Service staff identify each adapter card by a serial number and bar code on its component side.

- Position is measured along the board from its bracket end and up from the finger tips. The free strip runs from 58 to 96 mm along and from 8.4 to 15.6 mm up, between the slot's key notch and the heat sink.
- The surface is flat solder mask on a circuit board.
- The marking must stay readable for the card's life in warm, moving air, and must not come loose inside a server.
- It goes on last, by hand, after the card has passed its test, since the number is tied to the test record.
- One per card, 10,000 a year.

Each number is known only after the test, so a printed label suits better than marking the bare board. Polyester film keeps its size and print in warm air where paper would age, and a self-adhesive back needs no tool on the line.

The strip is 38 x 7.2 mm. I use 33 x 5 mm, which leaves about 2 mm across and 5 mm along for placing by hand. The length goes to the bar code, which needs it more than the height.

The film is 0.1 mm thick. The corners have 0.5 mm radii, because a sharp corner is the first place to lift. A steel-rule die cuts the plain outline from printed sheet.

CAD program (CadQuery, mm):

```python
"""Label. Origin: the middle of its adhesive back, not the board's datum that the brief measures from."""

import cadquery as cq

LABEL_L = 33
LABEL_W = 5
LABEL_R = 0.5
LABEL_T = 0.1

result = (
    cq.Workplane("XY")
    .rect(LABEL_L, LABEL_W)
    .extrude(LABEL_T)
    .edges("|Z")
    .fillet(LABEL_R)
)
```
